A mower's cutting motor hangs through a round opening, 65 mm in radius, in the floor of a sealed tub, and rises, sinks and shifts while hoses, grass and grit reach it from below; 20,000 flexible seals a year must close that opening. With z from the floor's top face, a clamping ring presses down at z 2, with screws at 80 mm radius, and the moving end is clamped in a 1.5 mm gap between guard and motor cup, round a 30 mm radius collar and four 6.9 mm bosses at 39.5 mm radius. That gap's lower face travels from z −81.5 to −13.5 and up to 6 mm sideways, and the motor cup inside has a radius of about 46 mm.

The seal has to stretch to over 80 mm and fold into 13.5 mm. Four folds between nominal radii of 51.5 and 64 mm do this with a wall of 0.8 mm. A ninth wall joins them to the top flange. Unfolded, the nine walls measure about 105 mm, so the rubber bends and is never pulled tight. Folded flat, they and the 4 mm high neck at the lower flange make 11.2 mm, which leaves 2.3 mm. The inner folds keep about 6 mm from the motor cup, which the sideways travel nearly uses up.

EPDM stands weather, ozone and frost. Compression moulding between two side jaws forms the folds, and the soft piece is blown off its core.

The top flange is 2 mm thick and fills the gap under the ring. A bead at 70 mm radius stands 0.5 mm higher and is squeezed into a closed sealing line, inside the screws. The lower flange is 1.9 mm thick and is squeezed to 1.5. Four 7 mm holes in it fit over the bosses.

The model, in FreeCAD:

```python
"""Bellows, about the opening's axis, as it hangs at a cutting height of 60. Here z counts up from the lawn; the floor's top face, z 0 in the brief, is at 137."""

import math
import FreeCAD as App
import Part
from FreeCAD import Vector

CUT_HEIGHT = 60
WALL = 3
FLOOR_TOP = 137
GUARD_ROOF = 24
CUP_SCREW_R = 39.5
OPENING_R = 65
BELLOWS_R = (51.5, 64)
BELLOWS_FOLDS = 4
CLAMP_R = 80
BELLOWS_T, FOLD_R, BEAD_R, COLLAR_D = 0.8, 0.8, 70, 7


def outline(corners):
    """A closed wire in the XZ plane through corners (r, z, radius of the corner)."""
    points = [Vector(c[0], 0, c[1]) for c in corners]
    bends = []
    for k, (p, corner) in enumerate(zip(points, corners)):
        if len(corner) < 3:
            bends.append((p,))
            continue
        u = (p - points[k - 1]).normalize()
        v = (points[(k + 1) % len(points)] - p).normalize()
        r, turn = corner[2], u.getAngle(v)
        leg = r * math.tan(turn / 2)
        bends.append((p - u * leg, p + (v - u).normalize() * (r / math.cos(turn / 2) - r), p + v * leg))
    edges = []
    for bend, following in zip(bends, bends[1:] + bends[:1]):
        if len(bend) > 1:
            edges.append(Part.Arc(*bend).toShape())
        edges.append(Part.makeLine(bend[-1], following[0]))
    return Part.Wire(edges)


def turned(profile):
    """A profile (r, z, radius of the corner) revolved about the z axis."""
    return Part.Face(outline(profile)).revolve(Vector(0, 0, 0), Vector(0, 0, 1), 360)


def spun(solid, count, start=0):
    """Copies of a solid evenly round the z axis."""
    return [solid.rotated(Vector(0, 0, 0), Vector(0, 0, 1), start + 360 * k / count) for k in range(count)]


def bellows_folds(side=0):
    """The folds' rounded corners (r, z, radius) from the bottom up: on the wall's outside (1), in its middle (0) or on its inside (-1)."""
    low = CUT_HEIGHT + GUARD_ROOF + WALL + 4
    step = (FLOOR_TOP - 5 - low) / (2 * BELLOWS_FOLDS)
    slant = BELLOWS_T / 2 * math.hypot(BELLOWS_R[1] - BELLOWS_R[0], step) / step
    return [(BELLOWS_R[k % 2] + side * slant, low + k * step, FOLD_R - side * (-1) ** k * BELLOWS_T / 2) for k in range(2 * BELLOWS_FOLDS + 1)]


low, high, neck, outside, inside = CUT_HEIGHT + GUARD_ROOF + WALL, FLOOR_TOP, OPENING_R - 0.3, bellows_folds(1), bellows_folds(-1)
flange = [(neck, high - 0.4), (neck + 0.1, high), (CLAMP_R - 5, high), (CLAMP_R - 5, high + 2), (BEAD_R + 1, high + 2), (BEAD_R + 0.4, high + 2.5), (BEAD_R - 0.4, high + 2.5), (BEAD_R - 1, high + 2), (neck - 1.4, high + 2), (neck - 2, high - 0.3)]
bellows = turned([(30.5, low), (outside[0][0], low), *outside, *flange, *reversed(inside), (inside[0][0], low + 1.9), (30.5, low + 1.9)])
collar_hole = Part.makeCylinder(COLLAR_D / 2, 4, Vector(CUP_SCREW_R, 0, low - 1))
bellows = bellows.cut(spun(collar_hole, 4, 45))

result = bellows
Part.show(result)
```
